Users watch the tubes spin through this hinged lid of a bench centrifuge. Sizes in mm from the rotor axis and the plane of the lid's rim.

- Rests on a ledge from radius 63.8 to 66.3, outside a lip 3.5 high. At the front a notch 16.6 wide and 6 deep breaks the ledge.
- Clears rotors that reach radius 30 at height 39, and radius 51 at height 16; crown below 72.
- Hinge: 3 mm pin, 71.5 behind the axis, 0.5 up, in housing lugs about 4 wide at ±22 and ±30.7 sideways.
- Opens 105° and stays there, against upright pads whose faces lie 5.3 in front of the pin, from 5 below it.
- Latch hook at the front: up to 4.8 wide, underside at rim height, reaching 66.5 forward.
- Carries a 3 mm interlock pin at radius 60.6, 36° left of the front, its top at height 8.5.
- 25 N at the open edge; wiped with 70% ethanol.
- 20,000 a year.

The lid must be clear, tough and tight round the rotor, so it is polycarbonate from a polished mould. A part-sphere of radius 68 with a 2 mm wall, centred 12.3 mm below the rim, clears the rotor's top by over 6 mm. It is fed at the crown.

A tab hangs 2.2 mm below the front rim. The window over it, 5.4 wide, takes the latch hook with at least 0.3 mm to spare on each side.

Four ears, 4 mm thick, share the hinge. Their heels end in flats that lie against the pads at 105°. A push of 25 N, 138 mm from the pin, gives each ear 863 N mm. On 8 mm of depth less the 3.25 hole that is about 22 MPa.

The interlock pin presses into a boss with a 2.98 mm hole. Slides form the window and the hinge holes.

CAD program (CadQuery, mm):

```python
"""Dome."""

from math import radians, tan
import cadquery as cq

draft = 1
play = 0.2
z_ledge = 62.5
dome_r, dome_wall, dome_sink = 68, 2, 12.3
tab_w, tab_drop, catch_w, catch_z = 15, 2.2, 5.4, (-0.5, 2.2)
hinge_y = 71.5
z_hinge = 63
lid_swing = 105
lug_x = 22
ear_t = 4
ear_step = 4.35
ear_hole = 3.25
ear_r = 4
heel = 8
heel_flat = 2.5
ears = [x + step for x in (-lug_x, lug_x) for step in (-ear_step, ear_step)]
heel_rise = heel_flat * tan(radians(lid_swing - 90))  # the open dome's heels lie flat on their pads
pin_d, pin_r, pin_turn, pin_grip, pin_boss_d, z_pin_top = 3, 60.6, -36, 4.5, 7.4, 71


def boss(d, height):
    """A drafted boss that ends at z = 0 and has its root toward +z."""
    return (
        cq.Workplane("XZ")
        .polyline([(0, 0), (d / 2, 0), (d / 2 + height * tan(radians(draft * 0.6)), height), (0, height)])
        .close()
        .revolve(360, (0, 0, 0), (0, 1, 0))
    )


def ball(radius):
    """A sphere about the dome's centre."""
    return cq.Workplane("XY", origin=(0, 0, -dome_sink)).sphere(radius)


def make_dome():
    y, z = hinge_y, z_hinge - z_ledge

    # The interlock pin's boss
    pin_place = (0, -pin_r, z_pin_top - pin_grip - z_ledge)
    pin_boss = boss(pin_boss_d, 25).translate(pin_place).rotate((0, 0, 0), (0, 0, 1), pin_turn)
    pin_hole = (
        cq.Workplane("XY")
        .cylinder(2 * pin_grip, pin_d / 2 - 0.01)
        .translate(pin_place)
        .rotate((0, 0, 0), (0, 0, 1), pin_turn)
    )
    hollow = ball(dome_r - dome_wall).cut(pin_boss).union(pin_hole)

    # The rim, and the catch tab that hangs below it
    rim = (
        cq.Workplane("XZ", origin=(0, dome_r, 0))
        .polyline([
            (-dome_r, 0), (-tab_w / 2 - 0.5, 0), (-tab_w / 2, -tab_drop), (tab_w / 2, -tab_drop),
            (tab_w / 2 + 0.5, 0), (dome_r, 0), (dome_r, dome_r), (-dome_r, dome_r),
        ])
        .close()
        .extrude(2 * dome_r)
        .edges("|Y").edges("<Z").fillet(0.8)
    )
    dome = ball(dome_r).intersect(rim)
    dome = dome.cut(cq.Workplane("XY", origin=(0, dome_r / 2, -tab_drop)).box(2 * tab_w, 2 * dome_r, 2 * tab_drop))

    # Hinge ears, in turn with the lugs, with the heels that stop the open dome
    ear_profile = (
        cq.Workplane("YZ", origin=(-2 * lug_x, 0, 0))
        .polyline([
            (y - 16, 0), (y - 5, 0), (y - ear_r, z - ear_r), (y + heel - heel_flat, z - ear_r),
            (y + heel, z - ear_r + heel_rise), (y + heel - play, z - 1), (y + 2.5, z + ear_r), (y - 16, z + 13),
        ])
        .close()
        .extrude(4 * lug_x)
        .edges(cq.selectors.NearestToPointSelector((0, y + heel - play, z - 1))).fillet(1)
        .edges(cq.selectors.NearestToPointSelector((0, y + 2.5, z + ear_r))).fillet(4)
    )
    for x in ears:
        ear = cq.Workplane("XY", origin=(x, y, z - ear_r)).rect(ear_t, 40).extrude(20, taper=draft)
        dome = dome.union(ear.intersect(ear_profile))

    dome = dome.cut(hollow)
    dome = dome.cut(cq.Workplane("YZ", origin=(-2 * lug_x, y, z)).circle(ear_hole / 2).extrude(4 * lug_x))

    # Catch window, and the pip at the crown
    window = cq.Workplane("XY", origin=(0, -dome_r, catch_z[0])).box(
        catch_w, 12, catch_z[1] - catch_z[0], centered=(True, True, False)
    )
    pip = cq.Workplane("XY", origin=(0, 0, dome_r - dome_sink)).cylinder(0.6, 2)
    return dome.cut(window).union(pip)


result = make_dome()
```
